At each rear corner of a cash drawer a plastic roller turns on an axle fixed to a steel ear. Design that axle, taking the ear's outer face as datum.
- The ear is 0.91 mm thick, with a 3.7 mm hole.
- The roller has a 5.25 mm bore and a hub 4.1 mm long and 9 across. Its tread is 20 mm across and 6 wide, flush with the hub at the ear's end; at the other end the space round the hub is open to 15.6 mm across.
- The roller turns freely with 0.3 to 0.5 mm of end play and can't come off.
- A fixed track wall stands 6.7 mm from the datum and must not be touched.
- Worst load: 120 N across the axle, 3.2 mm out, with the drawer full out and a hand on one corner.
- Greased, indoors, 550,000 openings.
- Two per drawer, 100,000 a year.

A thread would find less than two turns in a 0.91 mm ear, so the axle is a shouldered rivet. It is cold-headed from soft C10C steel, which upsets without cracking, and zinc-plated.

The shoulder is 5 mm across, 0.25 less than the bore, and 4.5 long. It stands hard on the ear, so riveting can't pinch the roller, and the 4.1 mm hub keeps 0.4 mm of end play.

The 3.5 mm tail is the weakest section: 120 N × 3.2 mm over 4.2 mm³ is about 90 MPa. It is upset to 5.25 mm behind the ear.

An 8 mm head, 1 mm thick, keeps the roller on. It ends 5.5 mm from the ear, sunk within the roller's width and 1.2 mm short of the track wall.

The part in FreeCAD (millimetres):

```python
"""Axle."""

import FreeCAD as App
import Part
from FreeCAD import Vector

T_BODY = 0.91
ROLLER_HUB = 4.1
ROLLER_PLAY = 0.2
AXLE_D, AXLE_TAIL, AXLE_L = 5, 3.5, ROLLER_HUB + 2 * ROLLER_PLAY
AXLE = (AXLE_D, AXLE_L, 8, 1, AXLE_TAIL, T_BODY)


def rivet(d, length, head_d, head_h, tail_d, sheet, riveted=True):
    """Its shoulder stands on z = 0; the tail is upset to 1.5 diameters under the sheet."""
    upset_d, upset_h = 1.5 * tail_d, tail_d / 4
    down = Vector(0, 0, -1)
    pin = Part.makeCylinder(d / 2, length)
    top = length
    if head_d:
        head = Part.makeCylinder(head_d / 2, head_h, Vector(0, 0, length))
        pin = pin.fuse(head)
        top = length + head_h
    rim = [e for e in pin.Edges if e.CenterOfMass.z > top - 1e-4]
    pin = pin.makeFillet(0.4, rim)
    tail_l = sheet if riveted else sheet + upset_h * (upset_d / tail_d) ** 2
    pin = pin.fuse(Part.makeCylinder(tail_d / 2, tail_l, Vector(0, 0, 0), down))
    if riveted:
        upset = Part.makeCylinder(upset_d / 2, upset_h, Vector(0, 0, -sheet), down)
        pin = pin.fuse(upset)
    return pin.removeSplitter()


result = rivet(*AXLE)
Part.show(result)
```
